The floor closes a dry, welded valve housing that works 30 m under water, so 3 bar press on it from below. Sixty are needed a year.

Take the middle of its front edge as datum. Side walls stand 670.5 apart inside, the front wall's inner face is at the datum and the rear wall's at 888.9; all are welded to the floor's edges. Five cross ribs, each 9.5 thick, are welded on top, with front faces at 145.2, 275.2, 417.2, 565.2 and 712.2. Four G 3/8 bulkhead fittings (thread 16.7) pass through at 192 either side of the middle, at 798.2 and 832.2 from the front. They seal on the floor's faces, so these must be flat there. Studs for equipment are welded on top, and two rails beneath.

Between ribs the floor behaves as a clamped strip, and the last bay is the widest: 888.9 − 721.8 = 167 mm. In 4.76 mm plate, 3 bar give 0.3 × 167²/(2 × 4.76²) = 185 MPa at the welds. That is too near the yield of S235 for a welded edge, so the plate is S355.

The four fittings fall near the middle of that same bay, where bending is half as large, 92 MPa. Even trebled at a hole's edge this stays at 277 MPa, so the holes need no pads.

The piece is a plain rectangle that fits between the walls, which leaves its edges open to a continuous seal weld. The holes are 17.2 mm, half a millimetre over the thread. Everything is cut by laser in one go. There are no bends, so the sealing faces stay as flat as the sheet.

The part in CadQuery (millimetres):

```python
"""Housing floor. The middle of its front edge, the brief's datum, lies at x = 0, y = 534.76; z = 0 is the underside."""

import cadquery as cq

T5 = 4.76
T6 = 6.35
G38 = 16.66
SIDES = (1, -1)  # left, right
TRACK_PITCH = 60
TRACK_LINKS = 43
SPROCKET_TEETH = 13
IDLER_Y, WHEELBASE = 450, (TRACK_LINKS - SPROCKET_TEETH) * TRACK_PITCH / 2
DRIVE_Y = IDLER_Y + WHEELBASE
ORBIT_PORT = (50, 17, 28)
HOUSING_X = 340
HOUSING_Y = (530, 1430)
FRONT_T = T5
REAR_T = T6
INSIDE_L = HOUSING_Y[1] - HOUSING_Y[0] - FRONT_T - REAR_T
TRAVEL_WAYS = [(s * 192, DRIVE_Y + k * ORBIT_PORT[1]) for s in SIDES for k in SIDES]
SMALL = (16, G38, 22, 11, 16, 28)


def way(size):
    """The hole for a bulkhead fitting."""
    return size[1] + 0.5


floor = (
    cq.Workplane("XY", origin=(0, HOUSING_Y[0] + FRONT_T, 0))
    .box(2 * (HOUSING_X - T5), INSIDE_L, T5, centered=(True, False, False))
    .faces(">Z")
    .workplane(origin=(0, 0, 0))
    .pushPoints(TRAVEL_WAYS)
    .hole(way(SMALL))
)

result = floor
```
